In a microplate dispenser, this part joins the pump to its upright ball rail and to the lead screw that raises it. Positions are from the middle of the rail carriage's face: x forward, z up.

- Carriage: 27 mm wide, M3 threads 3.5 mm deep on a 20 mm square.
- The pump's flat side lies 12 mm to the left of that face and begins at x 63. It has M4 threads at x 68, z -5 and 15, and 3 mm dowels at x 68, z -18.5 and 8.
- The 8 mm lead screw stands at x -42, 6 mm to the left of the face. Its nut has a 22 mm flange facing up at z -22, a neck 10.2 mm wide above it, and M3 threads 8 mm left and right of the screw.
- The hood leaves room up to x 74.
- Unhooking the cassette pulls right with 29 N at x 155.
- The drive stalls at 90 N.
- We build 1,000 a year.

Three things meet here that must stay square or parallel to each other: rail, screw and pump. One milled piece of 6061, anodised, holds them all.

Its body is a plate 12 mm thick and 44 mm high, which fills the gap between carriage and pump. A shoulder 1.5 mm high runs down the carriage's side and squares the plate. The counterbores for the carriage leave 5 mm, so an M3 x 8 enters its 3.5 mm threads by 3 mm.

The plate stops 9 mm short of the lead screw. Only a lug 9 mm thick reaches round the screw, at the bottom. It rests on the nut's flange, so the pump's weight presses the joint together and the nut's screws do not carry it. A 6.5 mm radius joins lug and plate.

In front the hood allows little, so the plate ends at x 73 and the pump hangs on a strip 10 mm wide. This is the weak spot: unhooking loads the two M4 screws with 29 x 82 / 5 = 480 N together. Their preload covers that if they are tightened properly. Dowel holes of 3.03 mm set the pump's angle.

CAD program (CadQuery, mm):

```python
"""Lift slide. The middle of the carriage's face lies at x -68, y 12, z 0; y points right."""

import cadquery as cq

SIDES = (-1, 1)
CLEAR = {3: 3.4, 4: 4.5}
SLIP = 0.03
SHOULDER = 1.5
CARRIAGE_W = 27
CARRIAGE_HOLES = 20
LIFT_RAIL_X = -68
NUT_AT = (-110, -47)
NUT_HOLES = 16
LUG_T = 9
LIFT_T = 12
LIFT_FRONT = 5
PUMP_AT = (40, -83, 150)
CHEEK_T = 9
BLOCK = (36, 60, 44)
HANG_Z = (-5, 15)
DOWEL_Z = (-18.5, 8)
MOTOR_X = -CHEEK_T - BLOCK[0]
LIFT_Y = PUMP_AT[1] + BLOCK[1] / 2
HANG_X = PUMP_AT[0] + MOTOR_X + 5

NUT_SCREWS = [(NUT_AT[0], NUT_AT[1] + s * NUT_HOLES / 2) for s in SIDES]

x, z = NUT_AT[0], BLOCK[2] / 2

side = (
    cq.Workplane("XZ")
    .polyline([(x - 13, -z), (LIFT_FRONT, -z), (LIFT_FRONT, z), (x + 13, z), (x + 13, LUG_T - z), (x - 13, LUG_T - z)])
    .close()
    .extrude(-LIFT_T)
    .edges("|Y")
    .edges(cq.selectors.NearestToPointSelector((x + 13, LIFT_T / 2, LUG_T - z)))
    .fillet(6.5)
)
lug = cq.Workplane("XY", origin=(x, LIFT_T / 2, -z)).box(26, 26, LUG_T, centered=(True, True, False))

slide = (
    side.union(lug)
    .copyWorkplane(cq.Workplane("XY", origin=(0, 0, LUG_T - z)))
    .pushPoints([(x, LIFT_T / 2)])
    .hole(10.4, LUG_T)
    .copyWorkplane(cq.Workplane("XY", origin=(0, 0, LUG_T - z)))
    .pushPoints([(u, v - LIFT_Y) for u, v in NUT_SCREWS])
    .hole(CLEAR[3], LUG_T)
    .copyWorkplane(cq.Workplane("XZ", origin=(LIFT_RAIL_X, 0, 0)))
    .rarray(CARRIAGE_HOLES, CARRIAGE_HOLES, 2, 2)
    .cboreHole(CLEAR[3], 2 * 3, LIFT_T - 5, LIFT_T)
    .copyWorkplane(cq.Workplane("ZX", origin=(0, LIFT_T, 0)))
    .pushPoints([(v, HANG_X) for v in HANG_Z])
    .cboreHole(CLEAR[4], 2 * 4, 2, LIFT_T)
    .copyWorkplane(cq.Workplane("XZ"))
    .pushPoints([(HANG_X, v) for v in DOWEL_Z])
    .hole(3 + SLIP, LIFT_T)
)

# shoulder for the carriage
shoulder = cq.Workplane("XY").box(4, SHOULDER, BLOCK[2]).translate(
    (LIFT_RAIL_X + CARRIAGE_W / 2 + 2, LIFT_T + SHOULDER / 2, 0)
)

result = slide.union(shoulder)
```
